Job: keep eight coils off the iron at the front half of a stepper motor's stator, and guide the wires between them. One per motor, 100,000 a year.

Datum is the stack's front face and the axis. The stack is 31 mm long; a second insulator enters from the rear and covers the other half. The eight poles are 3 mm wide. The slot floors form an octagon 38.3 mm across flats. The slots' corners have a 0.3 mm radius. The pole shoes reach out to 14.7 mm from the axis, with 1.36 mm between neighbours for the winding needle, which must stay open.

Each pole gets 50 turns of 0.41 mm enamelled wire, wound in place under tension. Six links then run from coil to coil and must stay clear of the metal cap. The cap's hollow is an octagon, 39 mm across flats at the stack and about 38.4 mm at its floor, 5.6 mm deep. Expect 95 °C in service and 24 V.

One moulding can line every slot and form the bobbin ends too, which saves eight loose papers. PA6 is tough enough for wire tension; its ageing at 95 °C has to be tested.

The liners reach 15.2 mm into the slots, so two insulators leave 0.6 mm between their tips and cannot clash. Their walls are 0.7 mm with 0.5 degrees of draft, and they have 0.05 mm of play at the root. Their outer edges are rounded to 0.3 mm at the root, like the slots' corners: at the foot of each pole a sharp edge would cut up to 0.05 mm into the iron's radius, over the 4 mm next to the root, and the liner wouldn't slide fully home. In the slot corners, away from the coil, the wall grows to 1.1 mm at the root. The liner stops short of the needle's way.

On the stack's face, 0.8 mm plates carry the wire over the poles. Inner flanges and an outer rim, both 3.6 mm high, hold the coil between them.

Eight posts 1.7 mm thick stand between the poles, 19 mm from the axis. The links run behind them. At 4.9 mm high they stay 0.7 mm below the cap's floor, and gussets tie their feet to the rim.

The model, in CadQuery:

```python
"""Front insulator."""

from math import cos, radians, sin, sqrt, tan
import cadquery as cq

FRAME = 42.3  # width of the square stack
HOLLOW_R = 1.5
BOARD_PLAY = 0.1
SHEET = 0.5
STATOR_SHEETS = 62
POLES = 8
YOKE, POLE_W = 2, 3
SHOE_ROOT, SHOE_TIP, MOUTH = 14.7, 14.3, 1.36  # pole shoe, and the winding needle's way between two
SLOT_R = 0.3  # in the iron's slot corners, and on the liners' outer edges at the root
LINER_PLAY, LINER_WALL, LINER_DRAFT = 0.05, 0.7, 0.5
CORNER_Y, CORNER_WALL = 5.5, 1.1  # beyond the coil the liner is thicker, and its inner face is drawn towards the tips, because the posts stand over it
LINER_GAP = 0.6  # between the two insulators
PLATE_T, RIM_H, FLANGE_T, FLANGE_FLAT = 0.8, 3.6, 0.9, 5
POST_R, POST_D, GUSSET_W = 19, 1.7, 0.7  # the links from coil to coil run behind the posts
SOCKET_H = 4.8
STACK_H = STATOR_SHEETS * SHEET
POLE_ANGLE = 360 / POLES
SLOT_FLOOR = FRAME / 2 - YOKE
LINER_L = (STACK_H - LINER_GAP) / 2
LINER_LEAN = LINER_L * tan(radians(LINER_DRAFT))
LINED = LINER_PLAY + LINER_WALL + LINER_LEAN
POST_H = SOCKET_H + BOARD_PLAY


def turned(point, angle):
    c, s = cos(radians(angle)), sin(radians(angle))
    return (point[0] * c - point[1] * s, point[0] * s + point[1] * c)


def octagon(flats, corners=None):
    """Corners of a square of that width, cut back to so much across its diagonals."""
    a, b = flats / 2, (corners or flats) / sqrt(2) - flats / 2
    return [turned(p, 90 * k) for k in range(4) for p in ((a, -b), (a, b))]


def slot_side(inset=0.0, mouth=MOUTH):
    """Shoe tip, shoe root, pole foot and corner of the slot beside the pole on +x, so far clear of the iron."""
    tip = cq.Vector(*turned((SHOE_TIP, -MOUTH / 2), POLE_ANGLE / 2))
    along = (tip - cq.Vector(SHOE_ROOT, POLE_W / 2)).normalized()
    start = tip + cq.Vector(along.y, -along.x) * inset
    across = cq.Vector(*turned((0, 1), POLE_ANGLE / 2))
    tip = start - along * ((start.dot(across) + mouth / 2) / along.dot(across))
    y, x = POLE_W / 2 + inset, SLOT_FLOOR - inset
    root = start + along * ((y - start.y) / along.y)
    return [(tip.x, tip.y), (root.x, y), (x, y), (x, x * tan(radians(POLE_ANGLE / 2)))]


def whole_slot(side):
    """That side, and its mirror image on the next pole."""
    return side + [turned((x, -y), POLE_ANGLE) for x, y in side[-2::-1]]


def liner_faces(lean):
    """Outer and inner face of half a slot liner, where the draft has brought both so far in from its root."""
    mouth = MOUTH + 0.2 + 2 * lean
    outer, inner = slot_side(LINER_PLAY + lean, mouth), slot_side(LINER_PLAY + LINER_WALL + lean, mouth)
    corner = slot_side(LINER_PLAY + CORNER_WALL - lean)[-1]
    return outer, [*inner[:3], (inner[2][0], CORNER_Y - lean), (corner[0], CORNER_Y - lean), corner]


def slot_liner():
    outlines = []
    for z, lean in ((0, 0), (-LINER_L, LINER_LEAN)):
        outer, inner = liner_faces(lean)
        points = [cq.Vector(x, y, z) for x, y in whole_slot(outer) + whole_slot(inner)[::-1]]
        outline = cq.Wire.makePolygon(points, close=True)
        corners = [
            min(outline.Vertices(), key=lambda v: (v.Center() - corner).Length)
            for corner in points[1 : len(whole_slot(outer)) - 1]
        ]
        outlines.append(outline.fillet2D(SLOT_R - lean, corners))
    return cq.Workplane(obj=cq.Solid.makeLoft(outlines, True))


def around(part):
    """One of these at each pole."""
    return part.newObject([part.val().rotate(cq.Vector(0, 0, 0), cq.Vector(0, 0, 1), POLE_ANGLE * k) for k in range(POLES)])


def make_front_insulator():
    """Lies on the stack's face at z = 0: slot liners below; pole plates, flanges, rim and posts above."""
    outer, inner = liner_faces(0)
    flange = [(inner[1][0] - FLANGE_T, FLANGE_FLAT / 2), outer[0], inner[0], inner[1]]
    flange = [(x, -y) for x, y in flange[::-1]] + flange
    rim = octagon(2 * SLOT_FLOOR)
    post_x, post_y = turned((POST_R, 0), POLE_ANGLE / 2)
    gusset = [(post_x, post_y - GUSSET_W), (SLOT_FLOOR - LINED / 2, post_y - GUSSET_W), slot_side(LINED / 2)[-1]]
    opening = [turned(p, POLE_ANGLE * k) for k in range(POLES) for p in whole_slot([flange[4], outer[0], *inner])]

    plate = cq.Workplane("XY").polyline(rim).close().polyline(opening).close().extrude(PLATE_T)
    above = cq.Workplane("XY", origin=(0, 0, PLATE_T))
    hollow = above.polyline(octagon(2 * inner[2][0])).close().extrude(RIM_H - PLATE_T, taper=-LINER_DRAFT)
    wall = (
        above.placeSketch(cq.Sketch().polygon([*rim, rim[0]]).vertices().fillet(HOLLOW_R))
        .extrude(RIM_H - PLATE_T, taper=LINER_DRAFT)
        .cut(hollow)
    )
    flanges = around(above.polyline(flange[::-1]).close().extrude(RIM_H - PLATE_T, taper=LINER_DRAFT))
    gussets = around(cq.Workplane("XY").polyline(whole_slot(gusset)).close().extrude(RIM_H, taper=LINER_DRAFT))
    posts = (
        cq.Workplane("XY")
        .polarArray(POST_R, POLE_ANGLE / 2, 360, POLES)
        .eachpoint(lambda loc: cq.Solid.makeCone(POST_D / 2, POST_D / 2 - 0.05, POST_H).moved(loc))
    )
    return plate.union(wall).union(flanges).union(around(slot_liner())).union(gussets).union(posts)


result = make_front_insulator()
```
